We need a seal for the hatch under a robot's base. The hatch seat is a flat-bottomed recess, 300 mm in diameter, round a 264 mm opening. The cover is a flat steel disc, 298 mm across and 2 mm thick. Twelve M5 screws on a 282 mm circle, evenly spaced from 0°, hold it.

Greased cables lie above the hatch, so grease will reach the seal. Outside there is dust and splashing water; the base must reach IP54. There is no pressure and no motion. The hatch is opened now and then for service. We build 300 robots a year, with one seal each.

The seal must stand grease, and a thin cover must be able to squeeze it. That points to a flat ring of NBR, 1 mm thick. At 300 a year it is laser-cut from sheet, with no cutting die to pay for.

The outside is 298 mm, the same as the cover, which leaves 1 mm all round in the recess. The inside is 266 mm, so the edge stays 1 mm back from the opening and can't hang into it.

That makes a band 16 mm wide. The twelve 5.5 mm holes lie in its middle, with 5.25 mm of rubber on each side, so the seal runs unbroken inside and outside the screws. The screws are 74 mm apart (π × 282 / 12). Soft, thin rubber suits that spacing, because a hard gasket could bow a 2 mm cover between them.

The part in FreeCAD (millimetres):

```python
"""Bottom gasket."""

import math
import FreeCAD as App
import Part
from FreeCAD import Vector

CLEAR = {3: 3.4, 4: 4.5, 5: 5.5, 6: 6.6, 8: 9, 10: 11, 12: 13.5}
HATCH_D = 300
HATCH_OPENING = 264
GASKET = 1


def polar(r, angle):
    return (r * math.cos(math.radians(angle)), r * math.sin(math.radians(angle)))


def circle_of(d, count, start=0):
    return [polar(d / 2, start + k * 360 / count) for k in range(count)]


def holes(part, points, d, low, high):
    """Plain holes along z, off the part."""
    return part.cut([Part.makeCylinder(d / 2, high - low, Vector(x, y, low)) for x, y in points])


HATCH_SCREWS = circle_of(282, 12)

gasket = Part.makeCylinder(HATCH_D / 2 - 1, GASKET)
gasket = gasket.cut(Part.makeCylinder(HATCH_OPENING / 2 + 1, GASKET + 2, Vector(0, 0, -1)))

result = holes(gasket, HATCH_SCREWS, CLEAR[5], -1, GASKET + 1)
Part.show(result)
```
